Emergency stop buttons, a drain cock and an aerial socket all have to hang just under the edge of a robot's deck. Design one carrier that suits all of them; a robot takes six, so 240 a year.

Every item fits a 22 mm panel hole. The largest nut is 27 across flats, the button's head is 40 across and the cock's body 36 square. Take the hole's axis as datum. The deck's steel rim, 4 mm thick, is in front of you and ends 25 mm above the axis. The deck's tubes begin 35 mm above it, and you may butt against them.

A frightened person hits a stop button with 300 N. People walk past and brush against the part, in all weathers.

A flat plate behind the rim is enough. It is 45 mm wide and 80 mm high, in 4 mm S235, and has a single hole of 22.3 mm.

It runs from the tubes' underside, 35 mm above the axis, to 45 mm below it. That laps the rim by 10 mm, where it is welded. The width covers the 40 mm button head and the 36 mm cock.

The blow on a stop button bends the plate at the rim's lower edge: 300 N x 25 mm on a section of 45 x 4 mm gives 63 MPa, about a quarter of yield.

The plate is laser-cut with corners of radius 3 mm. It is then tumbled, because clothes and hands brush its edges, and powder coated with the deck.

The part in FreeCAD (millimetres):

```python
"""Deck tab. Laps the inside of the rim; its hole is the origin."""

import FreeCAD as App
import Part
from FreeCAD import Vector

FRAME_H = 140
FRAME_Z = 325
FRAME_TOP = FRAME_Z + FRAME_H
STAGE_H = 52.5
TRACK_T = 6
ROLLER_D = 48
PIVOT_RISE = TRACK_T + ROLLER_D / 2
BASE_PIVOT_Z = FRAME_TOP + PIVOT_RISE
TOP_PIVOT_Z = BASE_PIVOT_Z + 2 * STAGE_H
LIFT_TOP = TOP_PIVOT_Z + PIVOT_RISE
DECK_RIM_T = 4
BEARER_H = 70
GRID_LOW = LIFT_TOP + BEARER_H
TAB_W, TAB_H, TAB_Z = 45, 80, 665
TAB_HOLE = 22.3


def slab(length, width, radius, z0, z1, at=(0, 0)):
    corner = Vector(at[0] - length / 2, at[1] - width / 2, z0)
    box = Part.makeBox(length, width, z1 - z0, corner)
    uprights = [e for e in box.Edges if e.BoundBox.ZLength > (z1 - z0) / 2]
    return box.makeFillet(radius, uprights)


tab = slab(TAB_W, TAB_H, 3, -DECK_RIM_T, 0, at=(0, GRID_LOW - TAB_Z - TAB_H / 2))
hole = Part.makeCylinder(TAB_HOLE / 2, DECK_RIM_T + 2, Vector(0, 0, -DECK_RIM_T - 1))

result = tab.cut(hole)
Part.show(result)
```
